Each landing leg of our drone is an upright carbon tube standing on a horizontal carbon skid. Design the joint between them.

Origin: on the skid's axis, at the middle of its length.
- Skid: 18 mm outside, 320 mm long, runs straight through along y.
- Upright: 22 mm outside, along z, its lower end at z = 12 mm. The tubes meet at 90°. On the drone the leg leans 25.5° sideways, about the skid's axis.
- Rubber feet carry the load about 152 mm from the middle, at both ends of the skid.

The joint is never taken apart. Worst landings: 177 N shared by both feet, or 88 N on one foot, a moment of 13.4 N m. As the leg leans, this bends the joint with 12.1 N m and twists it about the upright with 5.8 N m. It sees wet grass, grit and -10 to 50 °C. We build 20,000 a year.

The joint is two crossed sockets. Moulded in PA6-GF30 it costs little at this volume, takes glue and does not corrode against carbon.

The skid passes unbroken through a barrel 44 mm long and 23 mm across, so its own bending never relies on the glue. The upright stands on a shoulder at z = 12 and is held up to z = 37, a bonded length of 25 mm. That socket is 27 mm across.

Each bore leaves 0.12 mm for glue at its tight end and opens by 0.6° toward its mouth, so that the slides can draw. The walls are 2.4 mm at the tight ends and just over 2 mm at the mouths. Below the shoulder the core leaves a hollow, which avoids a thick lump.

At the foot of the upright's socket the section modulus is about 1,040 mm³. The one-foot landing gives 12,100 / 1,040 = 12 MPa there, even if the tube carries nothing. Its twist adds 5,800 / 2,080 = 3 MPa of shear. Only glue keeps the upright from turning in its round socket, and the twist shears it with 5,800 / (2π × 11² × 25) = 0.3 MPa.

The model, in CadQuery:

```python
"""Skid tee."""

import math
import cadquery as cq

FINE_DRAFT = math.tan(math.radians(0.6))
TAPER_GLUE = 0.12
STRUT_D = 22
STRUT_Z = (12, 243)
SKID_D = 18
TEE_L, TEE_H = 44, 37


def turned(profile, plane="XZ"):
    """A revolved profile (radius, level) about the plane's upright axis."""
    return cq.Workplane(plane).polyline(profile).close().revolve(360, (0, 0, 0), (0, 1, 0))


def tee_strut_bore():
    r = STRUT_D / 2 + TAPER_GLUE
    return turned([(0, 3), (7.8, 3), (8, STRUT_Z[0]), (r, STRUT_Z[0]), (r + FINE_DRAFT * (TEE_H - STRUT_Z[0]), TEE_H), (0, TEE_H)])


def tee_skid_bore():
    r = SKID_D / 2 + TAPER_GLUE
    mouth = r + FINE_DRAFT * TEE_L / 2
    return turned([(0, -TEE_L / 2), (mouth, -TEE_L / 2), (r, 0), (mouth, TEE_L / 2), (0, TEE_L / 2)], "XY")


sleeve = cq.Workplane("XZ").circle(11.5).extrude(TEE_L / 2, both=True).faces("<Y or >Y").edges().fillet(1)
socket = (
    turned([(0, 0), (10.5, 0), (13.5, STRUT_Z[0]), (13.5, TEE_H), (0, TEE_H)])
    .faces(">Z").edges().fillet(1)
)

result = sleeve.union(socket).cut(tee_strut_bore()).cut(tee_skid_bore())
```
